Every crane wheel block needs a label with its size, wheel form and serial number, readable for years in a dusty hall. That makes 10,000 a year.

It goes on the free end of the aluminium housing. Its place there is a plain band between two grooves, 16 mm high and 84 mm long. The label's centre lies at mid-height, 45 mm from one end of the band and 39 mm from the other. The face is flat but gets wiped and brushed against, so edges must not lift. No holes may be drilled for it, and it carries no load.

With no holes allowed and no load to carry, a self-adhesive film is enough. I choose silver PET, 0.2 mm thick, cut on a steel-rule die.

The label is 56 x 15 mm. That leaves 0.5 mm above and below in the 16 mm band, so no edge hangs over a groove where it could be caught. The length leaves at least 11 mm free at each end for placing it by hand. The corners are rounded to 1 mm, because a sharp corner is where a film starts to peel when it is wiped.

The model, in build123d:

```python
"""Type plate."""

from build123d import *

PLATE_L = 56
PLATE_W = 15
PLATE_T = 0.2
PLATE_R = 1

with BuildPart() as plate:
    with BuildSketch():
        RectangleRounded(PLATE_L, PLATE_W, PLATE_R)
    extrude(amount=PLATE_T)

result = plate.part
```
